This panel covers the battery in the lower middle of a humanoid's back while leaving its controls in reach; 40 are needed a year. From the waist axis, x forward and z up from the hip axis, the back's surface lies at x = -107, -123, -126 and -126 for z = 288, 345, 378 and 412. Flank panels with the screws meet it at y = ±54 and an upper panel at z = 425, while below it a black cover, 3.6 mm under the surface, goes up behind it to z = 294. The battery's body ends at x = -84, but a nose with the on button and charging socket comes back to x = -124, spanning y = ±22 and z = 372 to 396 with 6 mm corners.

The user must reach the button and socket with everything fitted, so the panel has an opening of 46 x 26 mm. That's 1 mm of play all round the nose, for the tolerances of battery and bonded panels. The nose ends 2 mm below the outer surface, where knocks don't reach the button.

The panel is about 108 mm wide and 140 high, printed standing in resin. A mould for this double curve would not pay at 40 a year. The wall is 2.4 mm; with the black cover 3.6 mm under the surface, that leaves 1.2 mm between them. The lower edge comes down to about z = 285 and hides the cover's top edge by some 9 mm.

It has no posts. It's bonded to the upper panel and to the flanks, whose screws hold it. The joints are filled and painted white as one surface.

CAD program (build123d, mm):

```python
"""Lower back shell."""

import math
from bisect import bisect
from collections import namedtuple
from functools import cache
from itertools import accumulate
from build123d import *

RIGHT, LEFT = -1, 1
SHOULDER_FACE = 109
CLEARANCE = {2: 2.4, 2.5: 2.9, 3: 3.4, 4: 4.5, 5: 5.5, 6: 6.6}  # ISO 273 medium
COUNTERBORE = {2: 4.4, 2.5: 5.2, 3: 6.5, 4: 8, 5: 10, 6: 12}
FAR = 400
Drive = namedtuple("Drive", "d bore gap stack winding bearing flange ring inner pilot circle out screw count length brake wave")
SMALL = Drive(72, 60, 38, 10, 15, 10, 5, 10, 45, 26, 36, 4, 3, 6, 30, 9.5, True)
SHIELD = 2
SPIGOT = 1.5
END_WALL = 6
RIM = 3
ROTOR_BEARING = (17, 26, 5)  # 6803
BOARD_T = 1.6
CAP_H = 7.4
SIDE_BACK = -62
BATTERY_NOSE = (-22, 22, 372, 396)
WALL, SEAM, BOND = 2.4, 0.25, 0.05
POST_D, POST_FLOOR = 10, 3
SOCKET_Y = 104
LOWER_BACK_HALF = 54
BACK_JOINT = 425
TORSO_ROWS = ((164, -70, 80, 68, 2.8, 3, 0), (198, -72, 110, 76, 2.4, 3, 0), (230, -77, 128, 89, 2.2, 3, 0), (260, -93, 140, 105, 2.1, 3, -4),
              (288, -107, 149, 115, 2, 3.2, -8), (315, -117, 155, 122, 2, 3.2, -10), (345, -123, 158, 128, 2, 3, -12), (378, -126, 151, 133, 2.1, 3, -14),
              (412, -126, 138, 135, 2.2, 3, -16), (447, -122, 118, 135, 2.4, 3, -18), (482, -114, 95, 133, 2.5, 3, -18), (512, -104, 75, 126, 2.6, 3, -18),
              (530, -97, 60, 110, 2.5, 2.8, -18), (541, -93, 54, 82, 2.4, 2.6, -16), (554, -89, 51, 65, 2.3, 2.5, -14), (590, -78, 50, 57, 2.2, 2.4, -10))
SHOE_ROWS = ((-89, -138, -100, 10, 2.6, 4, -122), (-84, -146, -62, 25, 3, 5, -121), (-72, -150, -46, 36, 3.6, 6, -120), (-35, -150, -42, 42, 3.6, 6, -120), (20, -150, -40, 45, 2.8, 6, -120),
             (60, -148, -50, 49, 2.3, 6, -119), (100, -139, -63, 50, 2.3, 6, -117), (135, -131, -75, 46, 2.4, 5, -113), (165, -121, -81, 35, 2.5, 4, -107), (181, -114, -94, 19, 2.3, 3, -106),
             (186, -109, -103, 6, 2, 2, -106))
HAND_ROWS = ((-88, -43, 34, 14, 6, 6, 0), (-66, -44, 35, 14.5, 6, 6, 0), (-34, -42, 34, 16, 5, 6, 0))
FINGERTIP_ROWS = ((-42, 2, 5, 2, 2, 2, 3.5), (-40, -1.5, 7, 5, 2.3, 2.3, 3), (-34, -4, 7.5, 7, 2.8, 2.5, 2), (-22, -6.5, 7, 7.8, 3, 2.6, 0), (-8, -6.8, 6.5, 8.2, 3.2, 3, 0))
HAND_Y = -3  # the hand's cover lies this far toward its back
CHEST_EDGE = ((-140, 296), (-98, 283), (-52, 265, 60), (-10, 260, 80), (58, 264, 8), (93, 282, 8), (108, 284, 10), (135, 342, 12), (146, 348), (180, 348),
              (180, 505), (66, 516), (50, 529), (11, 560, 60), (-24, 576, 60), (-84, 584), (-140, 584))
CHEST_SEAM = ((-8, 240), (-22, 362), (-22, 600), (190, 600), (190, 240))
ARMHOLE = ((-78, 388, 30), (-50, 362, 30), (2, 362, 40), (29, 388, 30), (55, 450, 8), (30, 496, 40), (8, 514, 20), (-52, 514, 25), (-84, 482, 30), (-90, 430, 40))
WAYS = {"x": Vector(1, 0, 0), "y": Vector(0, 1, 0), "z": Vector(0, 0, 1)}
X, Y, Z = WAYS.values()
PLANES = {"x": Plane.YZ, "y": Plane.XZ, "z": Plane.XY}
HANGING = (Align.CENTER, Align.CENTER, Align.MAX)
CUT, KEEP = Mode.SUBTRACT, Mode.INTERSECT


def seat(at, way):
    """A place on a face; its z points out of the work, as a screw's does."""
    return Location(Plane(at, x_dir=Y if abs(Vector(way).X) > 0.9 else X, z_dir=way))


def outline(*corners, grow=0.0):
    """A polygon; a corner's third number rounds it."""
    with BuildSketch() as sketch:
        Polygon(*[corner[:2] for corner in corners], align=None)
        for u, v, radius in (corner for corner in corners if len(corner) > 2):
            fillet(sketch.vertices().sort_by_distance((u, v, 0))[0], radius)
        if grow:
            offset(amount=grow, kind=Kind.INTERSECTION)
    return sketch.sketch


def box(u0, u1, v0, v1, radius=0.0, grow=0.0):
    return outline(*[(u, v, radius) if radius else (u, v) for u, v in ((u0, v0), (u1, v0), (u1, v1), (u0, v1))], grow=grow)


def slab(sketch, axis, start=-FAR, end=FAR, mode=Mode.ADD):
    """Extrudes a sketch along x (drawn in y, z), y (drawn in x, z) or z, between two places."""
    start, end = sorted((start, end))
    extrude(Pos(WAYS[axis] * start) * (PLANES[axis] * sketch), amount=end - start, dir=WAYS[axis], mode=mode)


def holes(seats, d, depth):
    with Locations(*seats):
        Cylinder(d / 2, depth, align=HANGING, mode=CUT)


def counterbored(seats, d, grip, sunk):
    """The seats are where the heads bear."""
    holes(seats, CLEARANCE[d], grip)
    holes([place * Pos(0, 0, sunk) for place in seats], COUNTERBORE[d], sunk)


def below(seats, depth):
    return [place * Pos(0, 0, -depth) for place in seats]


def section(z, back, front, half, full_front, full_back, mid):
    """The outline across a link: two superellipses that meet on the widest line."""
    edges, fine_steps, spans = [], 200, 10
    for reach, power in ((front - mid, full_front), (back - mid, full_back)):
        turns = [k * math.pi / fine_steps for k in range(fine_steps + 1)]
        fine = [(mid + reach * round(math.sin(t), 12) ** (2 / power), half * math.copysign(abs(math.cos(t)) ** (2 / power), math.cos(t))) for t in turns]
        run = [0, *accumulate(math.dist(a, b) for a, b in zip(fine, fine[1:]))]
        spots = [(bisect(run, s := run[-1] * k / spans) - 1, s) for k in range(1, spans)]
        between = [[p + (q - p) * (s - run[i]) / (run[i + 1] - run[i]) for p, q in zip(fine[i], fine[i + 1])] for i, s in spots]
        ways = [X * (way * math.copysign(run[-1] / spans, reach)) for way in (1, -1)]
        edges.append(Edge.make_spline([Vector(*p, z) for p in (fine[0], *between, fine[-1])], ways, parameters=list(range(spans + 1)), scale=False))
    return Wire(edges)


def even(rows):
    """Rows at even steps, on curves that pass through the given ones and never overshoot them."""
    steps = [math.hypot(b[0] - a[0], max(abs(v - u) for u, v in zip(a[1:4], b[1:4]))) for a, b in zip(rows, rows[1:])]
    rates = [[(v - u) / h for u, v in zip(a, b)] for a, b, h in zip(rows, rows[1:], steps)]
    slopes = [rates[0], *([2 * p * q / (p + q) if p * q > 0 else 0 for p, q in zip(a, b)] for a, b in zip(rates, rates[1:])), rates[-1]]
    out, count = [], round(2.2 * len(rows))
    for i in range(count):
        s, k = i * sum(steps) / (count - 1), 0
        while k < len(steps) - 1 and s > steps[k]:
            s, k = s - steps[k], k + 1
        t, h = s / steps[k], steps[k]
        out.append([(1 + 2 * t) * (1 - t) ** 2 * a + t * (1 - t) ** 2 * h * p + t * t * (3 - 2 * t) * b + t * t * (t - 1) * h * q
                    for a, b, p, q in zip(rows[k], rows[k + 1], slopes[k], slopes[k + 1])])
    return out


def sunk_rows(rows, depth):
    """The rows of the surface that lies depth under the skin (above it, if negative)."""
    rows, out = even(rows), []
    for k, row in enumerate(rows):
        a, b = rows[max(k - 1, 0)], rows[min(k + 1, len(rows) - 1)]
        flares = [way * (b[i] - a[i]) / (b[0] - a[0]) for i, way in ((1, -1), (2, 1), (3, 1))]
        least = min(flares, key=abs) if min(flares) * max(flares) > 0 else 0
        rise = depth * ({0: 1, len(rows) - 1: -1}.get(k) or least / math.hypot(1, least))
        back, front, side = (depth * math.hypot(1, flare) - flare * rise for flare in flares)
        out.append((row[0] + rise, row[1] + back, row[2] - front, row[3] - side, *row[4:]))
    return [out[0], *(row for row in out[1:-1] if out[0][0] + 0.3 < row[0] < out[-1][0] - 0.3), out[-1]]


@cache
def body(rows, depth=0.0):
    """A smooth solid through the rows. The shoe's lies along x, the hand's toward its back."""
    at = {SHOE_ROWS: Plane((0, 0, 0), x_dir=Z, z_dir=X), FINGERTIP_ROWS: Plane((0, 0, 0), x_dir=Y, z_dir=Z), HAND_ROWS: Plane((0, HAND_Y, 0))}.get(rows, Plane.XY)
    return Solid.make_loft([at * section(*row) for row in sunk_rows(rows, depth)])


@cache
def skin(rows, proud=0.0, sunk=0.0):
    """The wall of a cover. Trim stands proud of it; a cover that is lapped by another lies sunk."""
    return body(rows, sunk - proud).cut(body(rows, sunk + WALL))


OPEN = (-2 * FAR, 2 * FAR)


def under(place):
    return OPEN[0], place


def pillars(rows, seats, d=POST_D, sunk=0.0):
    """Pillars from the frame out to the cover's wall."""
    add([body(rows, sunk + WALL / 2) & Solid.make_cylinder(d / 2, FAR, Plane(place)) for place in seats])


def posts(rows, seats, screw=3, d=POST_D, sunk=0.0):
    """Hollow pillars: the screw goes in from outside and bears on their floor."""
    pillars(rows, seats, d, sunk)
    counterbored(below(seats, -POST_FLOOR), screw, POST_FLOOR, FAR)


@cache
def levels(drive):
    """Heights along a drive's axis, from the output face down."""
    ring_front = -drive.bearing - drive.flange
    ring_back = ring_front - drive.ring
    mouth = ring_back - SHIELD
    winding = mouth - 1.5
    stack = winding - (drive.winding - drive.stack) / 2
    floor = winding - drive.winding - 0.5 - drive.brake
    board = floor - END_WALL - RIM
    heights = dict(heads=-drive.screw - 1.5, ring_front=ring_front, ring_back=ring_back, gear_back=ring_back + SPIGOT, mouth=mouth, winding=winding, stack=stack,
                   front_bearing=ring_back + SPIGOT - 1 - ROTOR_BEARING[2], floor=floor, wall=floor - END_WALL, board=board, end=board - BOARD_T - CAP_H)
    return namedtuple("Levels", heights)(**heights)


def ring_span(drive, face):
    """Where a link's ring lies along the drive's axis, if the output face is at face."""
    return face + levels(drive).ring_back, face + levels(drive).ring_front


TORSO_SIDE_Y = ring_span(SMALL, SHOULDER_FACE)
STOP_AT = seat((-106, 0, 470), -X)
BACK_SEATS = [seat((SIDE_BACK, side * sum(TORSO_SIDE_Y) / 2, z), -X) for side in (RIGHT, LEFT) for z in (336, 386)]


@cache
def white_torso():
    with BuildPart() as shell:
        add(skin(TORSO_ROWS))
        for side in (RIGHT, LEFT):  # raised rims of the armholes
            with BuildPart() as rim:
                add(body(TORSO_ROWS, -2.5).cut(body(TORSO_ROWS, WALL / 2)))
                slab(outline(*ARMHOLE, grow=7), "y", side * (SOCKET_Y - 14), side * FAR, KEEP)
        slab(outline(*CHEST_EDGE), "y", mode=KEEP)
        for side in (RIGHT, LEFT):
            slab(outline(*ARMHOLE, grow=2 * SEAM), "y", side * (SOCKET_Y - 1), side * FAR, CUT)
    return shell.part


@cache
def back_shell():
    with BuildPart() as shell:
        add(white_torso())
        slab(outline(*CHEST_SEAM, grow=SEAM), "y", mode=CUT)
        posts(TORSO_ROWS, BACK_SEATS)
        pillars(TORSO_ROWS, below([STOP_AT], 3), 46)  # well for the stop button
        holes([STOP_AT * Pos(0, 0, 40)], 40, 40)
        holes([STOP_AT], 16.4, 3)
        slab(box(*BATTERY_NOSE, 6, grow=1), "x", -FAR, -70, CUT)
        for z in range(500, 525, 8):  # air outlet
            slab(box(-36, 36, z, z + 3), "x", -FAR, -70, CUT)
    return shell.part


cover = back_shell()
x = OPEN
y = (-LOWER_BACK_HALF, LOWER_BACK_HALF)
z = under(BACK_JOINT)

(x0, x1), (y0, y1), (z0, z1) = ((low + BOND / 2, high - BOND / 2) for low, high in (x, y, z))
with BuildPart() as part:
    add(cover)
    slab(box(x0, x1, y0, y1), "z", z0, z1, KEEP)

result = part.part
```
